This is the cylinder and frame of a small air gripper, at up to 0.7 MPa; 5,000 are needed a year, within 34 × 26 mm across. Measured from the rear face along one axis, it takes a 17 mm machine spigot, a circlip at 2.7 mm holding a cap in a 16 mm bore, a piston stopping at 26.5 mm, an 11 × 2.8 mm bush, a 6 × 9 × 2 mm seal and a 6 mm rod with a loose cross pin, then two 2.8 mm levers on 3 mm pins at 38.6 mm, 10 mm either side, each held by an M2.5 set screw from its narrow side, 4.5 mm off centre (one each way), and at 42.5 mm a guide on two dowels 16.6 mm apart and four M2.5 screws at 17.6 × 26.4 mm. M4 machine screws enter the rear 22 mm apart (a 3 mm pin sits 6.5 mm beside one), both broad faces 24 mm apart at 24.5 mm, and one narrow side 16 mm apart at 30 mm; the other side takes M5 fittings at 7.5 and 19 mm, and 4 mm switches slide along both broad faces.

Four switch grooves run the full length, so I put them in an extrusion die and cut the rest from the sawn length. 6063-T6 extrudes well and takes hard anodising, which gives the seal a hard bore.

Each groove is 4.2 mm across and leaves 1.2 mm of wall to the pressurised bore: 0.7 × 8/1.2 = 4.7 MPa. The bore, bush seat and rod hole are turned in one chucking, so that the rod's two bearings line up.

A rear port on the centre plane would cut the rear M4 thread. The ports therefore sit 6 mm off centre, one each way, and reach the bore through 1.5 mm orifices. The bore is relieved to 16.6 mm at the vent, with a 20° ramp, so the piston seal passes the hole without touching its edge.

A 3.2 × 28 mm recess in the front holds the levers with 0.2 mm of room on each side.

The model, in build123d:

```python
"""Body."""

from math import radians, tan
from build123d import *

M2_5 = (2.5, 0.45, 2.05)
M4 = (4, 0.7, 3.3)
M5 = (5, 0.8, 4.2)
DRILL_ANGLE = 118
TAP_RUN_OUT = 2  # pitches of drilled hole under a blind thread
LEAD_IN = 0.3  # at mouths and ends that are fitted together
BODY_LENGTH = 42.5
BODY_WIDTH = 30.6
BODY_THICK = 23.6
BODY_CORNER = 0.75
BODY_END_CHAMFER = 0.3
GROOVE_PITCH = 11.6
GROOVE_MOUTH = 3.1
GROOVE_D = 4.2  # a round 4 mm magnetic switch slides along it
GROOVE_SUNK = 2.1  # to its centre; the far face is grooved alike
GROOVE_OUTER_CHAMFER = 0.4
GROOVE_INNER_CHAMFER = 0.2
LAND_DROP = 0.4  # of the land between the grooves
MOUNT_X = 24.5
MOUNT_PITCH = 24
MOUNT_DEPTH = 8  # M4 in both broad faces and in the rear face
REAR_PITCH = 22
REGISTER_D = 17  # H9 register for the machine's spigot
REGISTER_DEPTH = 1.5
LOCATOR_D, LOCATOR_DEPTH, LOCATOR_Y = 3, 3, 6.5  # H9 hole for the machine's pin
REAM_RUN_OUT = 0.7  # drilled hole under a blind reamed one
REAM_STOCK = 0.2  # on the diameter
SIDE_X, SIDE_PITCH, SIDE_DEPTH = 30, 16, 4.5  # M4 in the free narrow side
VENT_X = 7.5
PORT_X = 19
PORT_Y = 6  # staggered either side of the rear mounting thread
PORT_DEPTH = 5.6
PORT_DRILLED = 6.9
SPOT_FACE_D, SPOT_FACE_DEPTH = 9.5, 0.8  # also takes a fitting of 8 across flats
ORIFICE_D, ORIFICE_Y, ORIFICE_DEPTH = 1.5, 5.4, 11
VENT_ORIFICE_X = 8.3  # ahead of the cap's seat
BORE = 16
BORE_END = 26.5
BORE_LEAD_IN, BORE_LEAD_ANGLE = 0.3, 30  # eases the piston seal in; the ring groove's front wall slopes alike
VENT_RELIEF_D, VENT_RELIEF_WIDTH, SEAL_RAMP_ANGLE = 16.6, 1.8, 20  # the piston seal passes the vent untouched
RING_X = 2.7  # leaves the 1.2 rim that DIN 472 asks for
RING_GROOVE_D = 16.8
RING_GROOVE_WIDTH = 1.1
ROD_HOLE = 6  # runs out to the front face: it guides the rod's nose and shuts the cross pin in
BUSH_SEAT_D, BUSH_LENGTH = 11, 2.8  # the bush is the rod's rear bearing, and closes the rod seal's seat
ROD_SEAL_D, ROD_SEAL_LEAD_IN = 9, 0.2
SEAL_GROOVE_WIDTH = 2.4
RECESS_FLOOR, RECESS_LENGTH, RECESS_WIDTH = 32.5, 28, 3.2  # room for the levers
PIVOT_X = 38.6
PIVOT_Z = 10
PIVOT_RIM = 3.4
PIVOT_HOLE = 3.02  # the m6 pin slides in
SET_SCREW_Y = 4.5
GUIDE_SCREW_Y = 8.8
GUIDE_SCREW_Z = 13.2
GUIDE_THREAD_DEPTH = 6.1
DOWEL_D = 3
DOWEL_SUNK = 5
DOWEL_Y = 8.3
DOWEL_PRESS_HOLE = 2.97
SIDE = BODY_WIDTH / 2
FACE = BODY_THICK / 2
ROD_SEAL_X = BORE_END + BUSH_LENGTH
PORTS = [(VENT_X, -PORT_Y), (PORT_X, PORT_Y)]
ORIFICES = [(VENT_ORIFICE_X, -ORIFICE_Y), (PORT_X, ORIFICE_Y)]
GUIDE_SCREWS = [(i * GUIDE_SCREW_Y, k * GUIDE_SCREW_Z) for i in (1, -1) for k in (1, -1)]
DOWELS = [(i * DOWEL_Y, 0) for i in (1, -1)]
UP = (Align.CENTER, Align.CENTER, Align.MIN)
DOWN = (Align.CENTER, Align.CENTER, Align.MAX)


def point_length(d):
    """The height of a twist drill's point."""
    return d / 2 / tan(radians(DRILL_ANGLE / 2))


def drilled_depth(thread, depth):
    """How deep the tap drill's full diameter goes under a blind thread."""
    return depth + TAP_RUN_OUT * thread[1]


def ramp(rise, angle):
    """The length of a slope that rises so far at that angle to the axis."""
    return rise / tan(radians(angle))


def turned(profile):
    """A solid of revolution about Z from (radius, z) corners."""
    with BuildPart() as solid:
        with BuildSketch(Plane.XZ):
            with BuildLine():
                Polyline(*profile, close=True)
            make_face()
        revolve(axis=Axis.Z)
    return solid.part


def tapped_hole(thread, depth):
    """A blind tapped hole that goes down from z = 0."""
    major, _, core = thread
    drilled = drilled_depth(thread, depth)
    return turned([(0, 0), (major / 2, 0), (major / 2, -depth), (core / 2, -depth), (core / 2, -drilled), (0, -drilled - point_length(core))])


def reamed_hole(d, depth, pilot):
    """A blind reamed hole with its lead-in, down from z = 0."""
    drilled = depth + REAM_RUN_OUT
    return turned([(0, 0), (d / 2 + LEAD_IN, 0), (d / 2, -LEAD_IN), (d / 2, -depth), (pilot / 2, -depth), (pilot / 2, -drilled), (0, -drilled - point_length(pilot))])


def at(origin, normal):
    """A place on a face, with Z along its outward normal."""
    return Plane(origin=origin, z_dir=normal).location


def body_outline():
    """The body's outer corners across X, as (y, z)."""
    y, z, c = FACE, SIDE, BODY_CORNER
    return [(y, c - z), (y, z - c), (y - c, z), (c - y, z), (-y, z - c), (-y, c - z), (c - y, -z), (y - c, -z)]


def switch_grooves():
    """What the extrusion die takes out of both broad faces: two switch grooves and the sunk land."""
    inner, outer = (GROOVE_PITCH - GROOVE_MOUTH) / 2, (GROOVE_PITCH + GROOVE_MOUTH) / 2
    land, centre = FACE - LAND_DROP, FACE - GROOVE_SUNK
    with BuildSketch() as grooves:
        with BuildLine():
            Polyline((FACE, 0), (FACE, outer + GROOVE_OUTER_CHAMFER), (FACE - GROOVE_OUTER_CHAMFER, outer), (centre, outer), (centre, inner),
                     (land - GROOVE_INNER_CHAMFER, inner), (land, inner - GROOVE_INNER_CHAMFER), (land, 0), close=True)
        make_face()
        with Locations((centre, GROOVE_PITCH / 2)):
            Circle(GROOVE_D / 2)
        mirror(about=Plane.XZ)
        mirror(about=Plane.YZ)
    return grooves.sketch


def bore_profile():
    """Register, ring groove, vent relief and bore as (x, radius)."""
    register, ring, bore, relief = REGISTER_D / 2, RING_GROOVE_D / 2, BORE / 2, VENT_RELIEF_D / 2
    ring_end, vent, vent_end = RING_X + RING_GROOVE_WIDTH, VENT_ORIFICE_X - VENT_RELIEF_WIDTH / 2, VENT_ORIFICE_X + VENT_RELIEF_WIDTH / 2
    return [(0, register + LEAD_IN), (LEAD_IN, register), (REGISTER_DEPTH, register),
            (REGISTER_DEPTH, bore + BORE_LEAD_IN), (REGISTER_DEPTH + ramp(BORE_LEAD_IN, BORE_LEAD_ANGLE), bore),
            (RING_X, bore), (RING_X, ring), (ring_end, ring), (ring_end + ramp(ring - bore, BORE_LEAD_ANGLE), bore),
            (vent - (relief - bore), bore), (vent, relief), (vent_end, relief), (vent_end + ramp(relief - bore, SEAL_RAMP_ANGLE), bore), (BORE_END, bore)]


def gland_profile():
    """The seats of the rod's bush and seal as (x, radius); both are open toward the bore."""
    bush, seal = BUSH_SEAT_D / 2, ROD_SEAL_D / 2
    return [(BORE_END, bush + LEAD_IN), (BORE_END + LEAD_IN, bush), (ROD_SEAL_X, bush), (ROD_SEAL_X, seal + ROD_SEAL_LEAD_IN),
            (ROD_SEAL_X + ramp(ROD_SEAL_LEAD_IN, BORE_LEAD_ANGLE), seal), (ROD_SEAL_X + SEAL_GROOVE_WIDTH, seal)]


with BuildPart() as body:
    with BuildSketch(Plane.YZ):
        Polygon(*body_outline(), align=None)
    extrude(amount=BODY_LENGTH)
    ends = body.edges().group_by(Axis.X)
    chamfer(ends[0] + ends[-1], BODY_END_CHAMFER)
    extrude(Plane.YZ * switch_grooves(), amount=BODY_LENGTH, dir=(1, 0, 0), mode=Mode.SUBTRACT)
    # Cylinder, gland and the rod's front bearing
    with BuildSketch(Plane.XY):
        with BuildLine():
            Polyline((0, 0), *bore_profile(), *gland_profile(), (ROD_SEAL_X + SEAL_GROOVE_WIDTH, ROD_HOLE / 2), (BODY_LENGTH, ROD_HOLE / 2),
                     (BODY_LENGTH, 0), close=True)
        make_face()
    revolve(axis=Axis.X, mode=Mode.SUBTRACT)
    # Lever recess
    with BuildSketch(Plane.YZ.offset(RECESS_FLOOR)):
        SlotOverall(RECESS_LENGTH, RECESS_WIDTH, rotation=90)
    extrude(amount=BODY_LENGTH - RECESS_FLOOR, mode=Mode.SUBTRACT)
    chamfer(body.faces().sort_by(Axis.X)[-1].inner_wires()[0].edges(), LEAD_IN)
    # Broad faces: mounting holes and pivot holes
    faces = [(i, k) for i in (1, -1) for k in (1, -1)]
    with Locations(*[at((MOUNT_X, i * FACE, k * MOUNT_PITCH / 2), (0, i, 0)) for i, k in faces]):
        Cylinder(M4[0] / 2, MOUNT_DEPTH, align=DOWN, mode=Mode.SUBTRACT)
        Cylinder(M4[2] / 2, FACE, align=DOWN, mode=Mode.SUBTRACT)
    with Locations(*[at((PIVOT_X, i * FACE, k * PIVOT_Z), (0, i, 0)) for i, k in faces]):
        CounterSinkHole(PIVOT_HOLE / 2, PIVOT_RIM / 2, FACE, 90)
    # Rear face
    with Locations(*[at((0, 0, k * REAR_PITCH / 2), (-1, 0, 0)) for k in (1, -1)]):
        add(tapped_hole(M4, MOUNT_DEPTH), mode=Mode.SUBTRACT)
    with Locations(at((0, LOCATOR_Y, REAR_PITCH / 2), (-1, 0, 0))):
        add(reamed_hole(LOCATOR_D, LOCATOR_DEPTH, LOCATOR_D - REAM_STOCK), mode=Mode.SUBTRACT)
    # Front face
    with Locations(*[at((BODY_LENGTH, y, z), (1, 0, 0)) for y, z in GUIDE_SCREWS]):
        add(tapped_hole(M2_5, GUIDE_THREAD_DEPTH), mode=Mode.SUBTRACT)
    with Locations(*[at((BODY_LENGTH, y, z), (1, 0, 0)) for y, z in DOWELS]):
        add(reamed_hole(DOWEL_PRESS_HOLE, DOWEL_SUNK, DOWEL_D - REAM_STOCK), mode=Mode.SUBTRACT)
    # Narrow sides: mounting threads, pivot set screws and ports
    with Locations(*[(SIDE_X, i * SIDE_PITCH / 2, SIDE) for i in (1, -1)]):
        add(tapped_hole(M4, SIDE_DEPTH), mode=Mode.SUBTRACT)
    with Locations(*[at((PIVOT_X, k * SET_SCREW_Y, k * SIDE), (0, 0, k)) for k in (1, -1)]):
        add(tapped_hole(M2_5, SIDE - PIVOT_Z), mode=Mode.SUBTRACT)
    with Locations(*[(x, y, -SIDE) for x, y in PORTS]):
        Cylinder(SPOT_FACE_D / 2, SPOT_FACE_DEPTH, align=UP, mode=Mode.SUBTRACT)
        Cylinder(M5[0] / 2, PORT_DEPTH, align=UP, mode=Mode.SUBTRACT)
        Cylinder(M5[2] / 2, PORT_DRILLED, align=UP, mode=Mode.SUBTRACT)
    with Locations(*[(x, y, -SIDE) for x, y in ORIFICES]):
        Cylinder(ORIFICE_D / 2, ORIFICE_DEPTH, align=UP, mode=Mode.SUBTRACT)

result = body.part
```
